- Carries a motor's power receptacle and shelters the joints of its four leads. Datum: the housing's flat top; heights upwards.
- Housing: the flat is 50 mm wide; M3 threads on 38 x 52 mm. A rubber gasket lies between, and must end up 1.5 mm thick however hard the screws are tightened.
- Three leads rise through a 24 x 9 mm opening centred 22.5 mm behind the box's centre. The fourth, the earth, runs from the receptacle to a lug under an M4 screw on the flat, 4 mm behind the centre and 14 mm to the side; the screw's head reaches 6.5 mm. Each lead is 2.2 mm thick and needs room for a slack loop.
- The earth screw's hole and that of a sunk set screw, 18 mm in front of the centre, open into the motor and must lie inside the seal.
- Receptacle: on top, centred; 38.1 mm square flange, M2.5 screws on 29.4 mm, rear barrel 28.6 mm across. Barrel and solder cups reach 12 mm below the flange, which lies on a 0.8 mm gasket.
- Room: 70 mm along the motor, 22.7 mm high. The receptacle may reach 45 mm above the flat, and takes 22.3 mm of that with its gasket.
- It must stand knocks in a dropped parcel, and a cable's pull.
- IP65. 20,000 a year.

Knocks and cable pull speak for metal, and a hollow shape with posts at this volume speaks for a die casting in A380.

The box is 46 x 60 mm and its top stands 22 mm above the housing. That leaves about 11 mm under the solder cups for the leads. The walls are 2.8 mm thick at the foot and drafted so that the die opens.

At each corner the wall steps in round a screw, so all four screws lie outside the sealed space. Under each screw a foot stands directly on the housing. The feet are machined 1.5 mm high and set the gasket's thickness, whatever the screws' torque.

The 3 mm top has a cored hole, 30 mm at its widest, for the receptacle's barrel. Its M2.5 threads go into four posts, 9 mm deep from the top and tied to the wall where it steps in. The threads are 5.5 mm deep and blind, so no water passes them.

The part in CadQuery (millimetres):

```python
"""Connector box. z = 0 is the gasket's seat on the box, 1.5 above the housing's flat; Z points up and Y to the motor's rear."""

import math
import cadquery as cq

DRAFT = 1.5  # on die castings
STOCK = 0.5  # on cast faces that are machined
CAST_R, ROOT_R = 1, 0.5  # in cast corners, and at the roots of ribs and bosses
PITCH = {2: 0.4, 2.5: 0.45, 3: 0.5, 4: 0.7, 5: 0.8, 6: 1}  # ISO coarse threads
CLEAR = {2.5: 2.9, 3: 3.4, 4: 4.5, 5: 5.5}
FLANGE_DRAFT = 1
RIB_W = 3
WALL = 3
BOX_W = 46
BOX_L = 60
BOX_H = 20.5
BOX_R = 4
FOOT_T, BOX_EDGE_R, BOX_CORNER_R = 2.5, 1.2, 2
FOOT_H = 1.5
BOX_SCREWS = (BOX_W - 2 * BOX_R, BOX_L - 2 * BOX_R)
FOOT_R = BOX_R - 0.5  # a foot round each screw stands on the housing and sets the gasket's squeeze
BOX_HOLE_D = 30
POST_D = 6
POST_L = 9
POST_TAP = 5.5
POWER = dict(flange=38.1, holes=29.4, t=2.5, d=31.75, pitch=25.4 / 18, high=19, bore=27.7, rear=28.6, deep=8, cup=4, pin=2.4, pin_r=6.3, pins=4)  # shell 20


def lean(height, angle=DRAFT):
    return height * math.tan(math.radians(angle))


def drill_depth(d, depth):
    return round(depth + 1.5 * PITCH[d] + 0.1, 1)


def tapped(d, depth, point=140):
    """A blind tapped hole that goes down from z = 0, with its countersink and its drill's point."""
    core, floor, mouth = (d - PITCH[d]) / 2, drill_depth(d, depth), d / 2 + 0.2
    points = [(0, 0), (mouth, 0), (d / 2, -0.2), (d / 2, -depth), (core, -depth), (core, -floor), (0, -floor - lean(core, 90 - point / 2))]
    return cq.Workplane("XZ").polyline(points).close().revolve(360, (0, 0, 0), (0, 1, 0))


def cross(width, length, arm_w, arm_l, tip_r, root_r, z=0):
    """A rectangle with its four corners relieved."""
    quarter = [(width / 2, arm_l / 2), (arm_w / 2, arm_l / 2), (arm_w / 2, length / 2)]
    half = quarter + [(-x, y) for x, y in reversed(quarter)]
    points = [cq.Vector(x, y, z) for x, y in half + [(-x, -y) for x, y in half]]
    face = cq.Face.makeFromWires(cq.Wire.makePolygon(points, close=True))
    roots = [v for v in face.Vertices() if abs(v.X) < arm_w / 2 + 0.001 and abs(v.Y) < arm_l / 2 + 0.001]
    face = face.fillet2D(root_r, roots)
    tips = [v for v in face.Vertices() if abs(v.X) > width / 2 - 0.001 or abs(v.Y) > length / 2 - 0.001]
    return face.fillet2D(tip_r, tips).outerWire()


def inside_corner(edge):
    """True for the edges round the ceiling and at the roots of the posts and their ribs."""
    z = edge.Center().z
    near = min(abs(edge.startPoint().y), abs(edge.endPoint().y))
    ceiling, post_end = BOX_H - WALL, BOX_H - POST_L
    if abs(z - ceiling) < 0.1:
        return True
    if abs(z - post_end) < 0.1:
        return near > 18  # where a rib's end face meets the wall
    return post_end < z < ceiling and near > 16  # where a rib meets its post and the wall


def box_wall(inset, tip_r, root_r):
    """The sizes of the box's wall, which steps round the four screws."""
    return BOX_W - 2 * inset, BOX_L - 2 * inset, BOX_W - 4 * BOX_R - 2 * inset, BOX_L - 4 * BOX_R - 2 * inset, tip_r, root_r


BOX_OPENING = box_wall(WALL, 1.5 * CAST_R, BOX_R + CAST_R)


def between_feet(foot_r):
    return cross(BOX_W + 4, BOX_L + 4, BOX_SCREWS[0] - 2 * foot_r, BOX_SCREWS[1] - 2 * foot_r, 1, foot_r)


def connector_box_casting():
    bottom, ceiling = -STOCK, BOX_H - WALL
    plate = cq.Sketch().rect(BOX_W, BOX_L).vertices().fillet(BOX_R)
    flange = cq.Workplane("XY", origin=(0, 0, bottom)).placeSketch(plate).extrude(FOOT_T - bottom, taper=DRAFT)
    feet = cq.Workplane("XY", origin=(0, 0, -FOOT_H)).placeSketch(plate).extrude(FOOT_H + bottom)
    wall = cq.Solid.makeLoft([cross(*box_wall(0.2 + lean(z, FLANGE_DRAFT), BOX_CORNER_R, BOX_R), z) for z in (0, BOX_H)], True)
    wall = cq.Workplane(obj=wall).faces(">Z").edges().fillet(BOX_EDGE_R)
    cavity = cq.Solid.makeLoft([cross(*box_wall(WALL + lean(z), *BOX_OPENING[4:]), z) for z in (bottom, ceiling)], True)
    casting = flange.union(wall).cut(cq.Workplane(obj=cavity))

    # posts for the receptacle's screws, tied to the wall
    posts = (
        cq.Sketch()
        .rarray(POWER["holes"], POWER["holes"], 2, 2)
        .circle(POST_D / 2)
        .reset()
        .rarray(POWER["holes"] + 1, POWER["holes"] + POST_D + 1, 2, 2)
        .rect(RIB_W + 0.5, POST_D + 0.5)
        .reset()
        .clean()
    )
    post_h = ceiling + 1 - (BOX_H - POST_L)
    for face in posts.faces().vals():
        root = face.outerWire().moved(cq.Location((0, 0, ceiling + 1)))
        end = root.offset2D(-lean(post_h), "intersection")[0].moved(cq.Location((0, 0, -post_h)))
        casting = casting.union(cq.Workplane(obj=cq.Solid.makeLoft([root, end])))

    casting = casting.edges().filter(inside_corner).fillet(ROOT_R)
    opening = cq.Workplane("XY", origin=(0, 0, ceiling)).circle(BOX_HOLE_D / 2).extrude(WALL, taper=2 * DRAFT)
    return casting.cut(opening).union(feet)


gap = cq.Solid.extrudeLinear(between_feet(FOOT_R), [], cq.Vector(0, 0, -FOOT_H))
screw_holes = cq.Workplane("XY", origin=(0, 0, -FOOT_H - 1)).rarray(*BOX_SCREWS, 2, 2).circle(CLEAR[3] / 2).extrude(BOX_H + FOOT_H + 2)
tap = tapped(2.5, POST_TAP).val()
taps = (
    cq.Workplane("XY", origin=(0, 0, BOX_H))
    .rarray(POWER["holes"], POWER["holes"], 2, 2)
    .eachpoint(lambda loc: tap.moved(loc))
)

result = connector_box_casting().cut(cq.Workplane(obj=gap)).cut(screw_holes).cut(taps)
```
